Please design the top deck of a small classroom robot. Datum: centre line, over the axle; x forward.

- Four pillars with M3 threads stand at x -29 and 53.5, y ±39.5. The deck rests on them, 8.5 mm above the tyres.
- A ring of LEDs, centred on x 8 at radius 24.7, hangs below from two M1.6 screws at x 8 ± 27.3 and must shine through.
- Four wires with 2.5 mm square plugs pass down inside the ring.
- An upright card, 51.6 mm wide, is pushed in from above. It fills x 52.3 to 53.9, and its buttons reach x 58.1.
- A head plate 2.5 mm thick stands with its rear face at x 66. It has two tabs 9 mm wide at y ±10.5, and an M3 screw between them from below.
- A screwdriver must reach trimmers at x 54, y ±33.

A pupil's hand leans on it with 50 N; a finger pushes the head with 10 N, 46.8 mm up. Indoor use. 3,000 a year.

The LEDs must show through and every feature is a cut-out, so the deck is smoked acrylic, 2.5 mm thick, cut by laser without a tool.

It is 106 mm long and 88 wide, drawn in at a waist with a 32 mm radius. A 20 mm hole inside the ring passes the plugs. The card slot is 10 x 55 mm and ends at x 58.7, which clears the buttons by 0.6.

The head's slots are 2.8 x 10 mm. The extra 0.3 takes thick sheet, and the extra length puts the 0.5 mm corner radii beyond the square tabs. At least 2.6 mm stays ahead of them.

With the hand midway between the pillars, the section through the cable hole takes 25 × 37 = 925 N·mm on 44.6 mm of width, about 20 MPa. The bridge ahead of the card slot is the weak place: 50 N there gives 50 × 55/4 = 688 N·mm on 10.9 mm of width, about 60 MPa, to be tested. Two spare 3.4 mm holes sit near the tail.

CAD program (CadQuery, mm):

```python
"""Deck."""

import cadquery as cq

SIDES = (-1, 1)  # right, left
PITCH = 2.54  # pin headers
SHEET = 2.5  # acrylic
M3_CUT, M16_CUT = 3.4, 2  # laser-cut screw holes
POST_XS, POST_Y = (-29, 53.5), 39.5
POSTS = [(x, side * POST_Y) for x in POST_XS for side in SIDES]
DECK_REAR, DECK_FRONT = -33, 73
DECK_TAIL_Y, DECK_WAIST, DECK_SHOULDER = 46.5, (0, 30), (56.7, 44.7)  # corners before rounding
DECK_TAIL_R, DECK_WAIST_R, DECK_SHOULDER_R = 4, 32, 6
SPARE_HOLES, RANGE_TRIMMERS = ([(x, side * 33) for side in SIDES] for x in (-26.5, 54))  # a driver reaches the trimmers through the front pair
CABLE_HOLE_D = 20
CARD_SLOT_X, CARD_SLOT = 53.7, (10, 55)
HEAD_X = 66
NECK_W = 30
TAB_W = 9
RELIEF_R = 0.5
TAB_PLAY, TAB_END_PLAY = 0.3, 2 * RELIEF_R  # the slots take the thickest sheet, and their round corners lie beyond the tabs' square ones
RING_X = 8
RING_SCREW_R = 27.3


def row(count, pitch=PITCH):
    """Places of a centred row."""
    return [(k - (count - 1) / 2) * pitch for k in range(count)]


half = [(DECK_REAR, DECK_TAIL_Y), DECK_WAIST, DECK_SHOULDER]
deck = (
    cq.Workplane("XY")
    .polyline([(x, -y) for x, y in reversed(half)] + half)
    .threePointArc((DECK_FRONT, 0), (DECK_SHOULDER[0], -DECK_SHOULDER[1]))
    .close()
    .extrude(SHEET)
)
for (x, _), radius in zip(half, (DECK_TAIL_R, DECK_WAIST_R, DECK_SHOULDER_R)):
    deck = deck.edges("|Z").filter(lambda e: abs(e.Center().x - x) < 0.01).fillet(radius)

deck = (
    deck.faces(">Z").workplane(origin=(0, 0, SHEET))
    .pushPoints(POSTS + SPARE_HOLES + RANGE_TRIMMERS + [(HEAD_X + SHEET / 2, 0)])
    .hole(M3_CUT)
    .faces(">Z").workplane(origin=(RING_X, 0, SHEET))
    .hole(CABLE_HOLE_D)
    .faces(">Z").workplane(origin=(RING_X, 0, SHEET))
    .pushPoints([(side * RING_SCREW_R, 0) for side in SIDES])
    .hole(M16_CUT)
)

card_slot = (
    cq.Workplane("XY")
    .center(CARD_SLOT_X, 0)
    .rect(*CARD_SLOT)
    .extrude(SHEET)
    .edges("|Z").fillet(0.8)
)
tab_slots = (
    cq.Workplane("XY")
    .pushPoints([(HEAD_X + SHEET / 2, y) for y in row(2, NECK_W - TAB_W)])
    .rect(SHEET + TAB_PLAY, TAB_W + TAB_END_PLAY)
    .extrude(SHEET)
    .edges("|Z").fillet(RELIEF_R)
)

result = deck.cut(card_slot).cut(tab_slots)
```
